This panel closes the right side of an instrument's cabinet. Sizes run forward and up from the cabinet's lower rear corner.

- The back sheet, 1.5 mm thick, ends flush with the rear edge; the worktop lies on the upper edge at 672 mm.
- The front post's outer face stands at 597 mm. From 527 mm up it leans forward 50° from upright, with a bend of 140 mm radius, and meets a rolled apron at 655 forward and 576 up. The panel's edge must follow it. The post's sheet is 1.5 mm thick too.
- A drawer front of 372 x 190 mm closes flush in the panel, its middle at 262 forward and 524 up. It needs an even gap all round.
- The drawer hangs on the frame, so the panel takes only knees and hands.
- The lower edge is within reach of feet and fingers.
- 120 a year, used indoors.

With only knees and hands to resist, 1.5 mm DC01 is enough, and it welds well to neighbours of 1.5 and 2 mm. At 120 a year the curved front edge and the drawer opening are cut by laser, without a tool.

The opening is 376 x 194 mm, which leaves 2 mm round the drawer front. It leaves a strip 51 mm high under the worktop, which the weld along the upper edge supports.

The lower edge would be a bare sheet edge at foot height. I fold it inward by 20 mm, which stiffens it and turns the cut edge away. This lip stops 1.5 mm short at both ends, to let the back sheet and the post's sheet pass.

Cut edges are broken by 0.25 mm, brushed by hand before bending because the panel is too large to tumble. The powder coat also holds better on a broken edge.

CAD program (build123d, mm):

```python
"""Right side. The origin lies on the floor, in the middle of the cabinet's width; x runs to the right, y to the rear and z up. The cabinet's lower rear corner, from which the brief measures, lies at y = 305, z = 88."""

from math import cos, radians, sin
from build123d import *

UP = (0, 0, 1)
LEFT = (-1, 0, 0)
RIGHT = (1, 0, 0)
BACK = (0, 1, 0)
CUT = Mode.SUBTRACT


def both(half, middle=0):
    return (middle - half, middle + half)


SHEET, PLATE = 1.5, 2
SHEET_BREAK = 0.25  # panels that are too large to tumble have their cut edges brushed on both faces before folding and coating
CAB_X, CAB_FRONT, CAB_BACK = 458, -420, 305
SKIRT_Z, WORKTOP_Z, WORKTOP_R = 88, 762, 70
SKIN_X, SKIN_BACK, SKIN_TOP = CAB_X - SHEET, CAB_BACK - SHEET, WORKTOP_Z - PLATE
POST_Y = -292
KNEE_Z = 615
KNEE_R = 140
FLARE = 50
SLOPE = Plane((0, POST_Y, KNEE_Z), x_dir=LEFT, z_dir=(0, cos(radians(FLARE)), sin(radians(FLARE))))
DOOR_GAP = 2
DRAWER_Y = 43
DRAWER_Z = 612
DRAWER_W = 372
DRAWER_H = 190


def across(axis, at):
    """The sketch plane square to an axis. Its coordinates are (y, z), (x, z) or (x, y)."""
    return {"x": Plane.YZ.offset(at), "y": Plane.XZ.offset(-at), "z": Plane.XY.offset(at)}[axis]


def push(sketch, axis, span, mode=Mode.ADD):
    """Extrudes a flat sketch along an axis, between two coordinates."""
    extrude(across(axis, min(span)) * sketch, abs(span[1] - span[0]), dir={"x": RIGHT, "y": BACK, "z": UP}[axis], mode=mode)


def outline(points):
    """A sketch through corners (u, v) or (u, v, radius)."""
    with BuildSketch() as sketch:
        Polygon(*[point[:2] for point in points], align=None)
        for u, v, radius in [point for point in points if len(point) == 3]:
            fillet(sketch.vertices().sort_by_distance((u, v, 0))[0], radius)
    return sketch.sketch


def prism(axis, points, span, mode=Mode.ADD):
    push(outline(points), axis, span, mode)


def rounded(us, vs, radius):
    """The corners of a rounded rectangle, anticlockwise."""
    return [(us[0], vs[0], radius), (us[1], vs[0], radius), (us[1], vs[1], radius), (us[0], vs[1], radius)]


def corner(before, here, after):
    """The mitre that shifts a corner one unit to the left of its path, and whether the path turns left there."""
    ways = [(Vector(b[:2]) - Vector(a[:2])).normalized() for a, b in ((before, here), (here, after)) if a and b]
    first, last = (Vector(-way.Y, way.X) for way in (ways[0], ways[-1]))
    return (first + last) / (1 + first.dot(last)), first.cross(last).Z > 0


def folded(axis, path, span, t=SHEET):
    """Bent sheet with one face on the path and its metal to the left. The inside radius is t, or a corner's third number."""
    near, far = [], []
    for before, here, after in zip([None] + path[:-1], path, path[1:] + [None]):
        mitre, left = corner(before, here, after)
        inside = [here[2] if len(here) == 3 else t] if before and after else []
        near.append((*here[:2], *(r + t * left for r in inside)))
        far.append((here[0] + mitre.X * t, here[1] + mitre.Y * t, *(r + t * (not left) for r in inside)))
    prism(axis, near + far[::-1], span)


def cut_edges(part, t=SHEET):
    """The edges along both faces of a sheet piece, but for round holes, of which this panel has none."""
    rims = [face for face in part.faces() if face.area < t * sum(edge.length for edge in face.edges()) / 2]
    edges = [edge for rim in rims for edge in rim.edges()]
    return [edge for edge in edges if edges.count(edge) == 1 and not edge.is_closed]


def on_slope(along, behind=0):
    """(y, z) of a point up the flare of the posts, and behind its outer face."""
    point = SLOPE.from_local_coords((0, along, behind))
    return (point.Y, point.Z)


def up_slope(y):
    """How far up the flare its outer face reaches y."""
    return (POST_Y - y) / sin(radians(FLARE))


deburred = True
side = 1
opening = rounded(both(DRAWER_W / 2 + DOOR_GAP, DRAWER_Y), both(DRAWER_H / 2 + DOOR_GAP, DRAWER_Z), 1)
deburred = deburred

nose_y, bend_top = CAB_FRONT + WORKTOP_R, SKIRT_Z + 4
lip = [(side * (CAB_X - 20), SKIRT_Z), (side * CAB_X, SKIRT_Z), (side * CAB_X, bend_top)]
xs = (side * SKIN_X, side * CAB_X)
with BuildPart() as panel:
    prism("x", [(CAB_BACK, bend_top), (CAB_BACK, SKIN_TOP), (nose_y, SKIN_TOP), on_slope(up_slope(nose_y)), (POST_Y, KNEE_Z, KNEE_R), (POST_Y, bend_top)], xs)
    folded("y", lip[::side], (POST_Y + SHEET, SKIN_BACK))
    prism("x", opening, xs, CUT)
    if deburred:
        chamfer(cut_edges(panel.part), SHEET_BREAK)

result = panel.part
```
